Oil vapour creeping off the hot top jet of a diffusion pump would reach the vacuum chamber. A cooled hood over the jet has to catch it.

Heights are from the pump's base, and everything is centred on the pump axis.

- Above: an aluminium baffle disc, underside at 279.5 mm, carries the hood and takes its heat, about 15 W (to be tested).
- Through the top: a spring seat with a 13.75 mm shank. Its 19 mm flange bears up under the hood's top with 18 N.
- Inside: the jet's own cap, 36 mm across, rim at 239 mm. Its underside must have no straight view upward past the hood.
- The vapour jet leaves at radius 17.2 mm, height 239 mm, heading down and 40° outward. It must not strike the hood.
- Beside: a bracket whose inner edge is 25.5 mm from the axis.
- The hood lifts out through a 70 mm bore and is washed in solvent.
- Vacuum; 400 a year.

A plain round hood suits spinning, and at 400 a year a simple former is enough. Soft 3003 aluminium spins well and conducts heat up to the disc, to which the hood is stitch welded. Stitches leave the lap between them vented.

The outside is 49 mm, which leaves 1 mm to the bracket. With 2 mm sheet the inside is 45 mm, 4.5 mm clear of the hot cap all round.

The lip hangs at 236 mm, 3 mm below the hot rim, so any straight line from that rim past the lip heads downward to the pump wall. The jet is still 2.8 mm inside the lip at that height. A lip below about 232.6 mm would stand in it.

If the 15 W enters evenly down the 43.5 mm side, the lip runs 15 × 0.0435 / (2 × 160 × 295 × 10⁻⁶) = 7 K warmer than the top.

The top corner is 4 mm inside, two sheet thicknesses, so the metal flows round it without tearing. The 14 mm hole centres the hood on the spring seat's shank.

CAD program (build123d, mm):

```python
"""Cold cap. Shrouds the top jet."""

from build123d import *

PIPE_D = 6
PORT_Z = 270
BLOCK_GROOVE = 6.5
BLOCK_TOP = PORT_Z - PIPE_D / 2 + BLOCK_GROOVE
RIB_T = 6
RIB_TOP = BLOCK_TOP + RIB_T
COLD_D = 49
COLD_T = 2
COLD_ROUND = 6
COLD_LIP = 236
COLD_HOLE = 14


def meridian(*corners):
    """A line through corners (r, z), rounded where they are (r, z, radius)."""
    line = Wire.make_polygon([c[:2] for c in corners], close=False)
    for r, z, radius in (c for c in corners if len(c) == 3):
        line = line.fillet_2d(radius, [line.vertices().sort_by_distance((r, z))[0]])
    return line


COLD_CAP = [(COLD_HOLE / 2, RIB_TOP), (COLD_D / 2, RIB_TOP, COLD_ROUND), (COLD_D / 2, COLD_LIP)]
outside = COLD_CAP
thickness = COLD_T

with BuildPart() as part:
    with BuildSketch(Plane.XZ):
        with BuildLine():
            add(meridian(*outside))
            offset(amount=thickness, side=Side.LEFT if outside[-1][1] > outside[0][1] else Side.RIGHT)
        make_face()
    revolve(axis=Axis.Z)

result = part.part
```
